The belt of a laboratory shaker can slip, so the controller reads the true speed at one of the idler cranks, by a light barrier. This part interrupts the light.

- Speeds from 10 to 500 rpm. At 20 rpm the controller needs ten pulses a second.
- Datum: the crank's axis, at the top of its 40 mm disc.
- The disc has two M5 threads, 21 mm apart, on a line 9 mm from the axis. On the other side, 10 mm from the axis, a pin of 16 mm rises from it.
- The fork sensor's jaws reach from 35 mm to 24 mm from the axis. Their gap is 4 mm high, and its middle lies 0.5 mm above the datum.
- It carries no load.
- It works in a closed space under the spill tray, where nobody cleans it in five years.
- 1,500 a year.

Ten pulses a second at 20 rpm take 10 × 60 / 20 = 30 slots. At 500 rpm they give 250 pulses a second. At 10 rpm they give only 30 × 10 / 60 = 5, half of the ten. To keep ten a second down to 10 rpm, the disc as drawn must be changed to 60 slots, 1.4 mm wide, before it is made.

The part is a flat disc, cut by laser from 1 mm stainless 304 and tumbled to take off the burrs. It stays free of rust without a coating.

- **Thickness:** 1 mm runs in the middle of the 4 mm gap, with 1.5 mm clear above and below.
- **Outside:** 32 mm radius stays 3 mm short of the gap's end.
- **Slots:** 2.5 mm wide and 6 mm long, from 24 to 30 mm radius, so they lie wholly between the jaws. The pitch at their middle is 2π × 27 / 30 = 5.7 mm, which leaves 3.2 mm of steel between them to block the light. A closed 2 mm rim joins their outer ends.
- **Fixing:** two 5.5 mm holes for M5 screws, and a 16.5 mm hole that clears the pin by 0.25 mm.

The part in FreeCAD (millimetres):

```python
"""Speed disc."""

import FreeCAD as App
import Part
from FreeCAD import Vector

HANDS = (-1, 1)
CLEAR = {3: 3.4, 4: 4.5, 5: 5.5, 6: 6.6}  # clearance holes
THROW = 10
SHOULDER = 16
CHEEK_HOLES = [(-9, s * 10.5) for s in HANDS]
DISC_R = 32
DISC = 1
SLOTS = 30
SLOT_LENGTH = 6
SLOT_WIDTH = 2.5

# One radial slot, on the x axis
r = SLOT_WIDTH / 2
x0 = DISC_R - 5 - SLOT_LENGTH / 2
x1 = DISC_R - 5 + SLOT_LENGTH / 2
outline = Part.Wire([
    Part.LineSegment(Vector(x0 + r, -r, 0), Vector(x1 - r, -r, 0)).toShape(),
    Part.Arc(Vector(x1 - r, -r, 0), Vector(x1, 0, 0), Vector(x1 - r, r, 0)).toShape(),
    Part.LineSegment(Vector(x1 - r, r, 0), Vector(x0 + r, r, 0)).toShape(),
    Part.Arc(Vector(x0 + r, r, 0), Vector(x0, 0, 0), Vector(x0 + r, -r, 0)).toShape(),
])
slot = Part.Face(outline).extrude(Vector(0, 0, DISC))

cutters = [slot.rotated(Vector(0, 0, 0), Vector(0, 0, 1), i * 360 / SLOTS) for i in range(SLOTS)]
cutters.append(Part.makeCylinder(SHOULDER / 2 + 0.25, DISC, Vector(THROW, 0, 0)))
for x, y in CHEEK_HOLES:
    cutters.append(Part.makeCylinder(CLEAR[5] / 2, DISC, Vector(x, y, 0)))

disc = Part.makeCylinder(DISC_R, DISC).cut(cutters)

result = disc
Part.show(result)
```
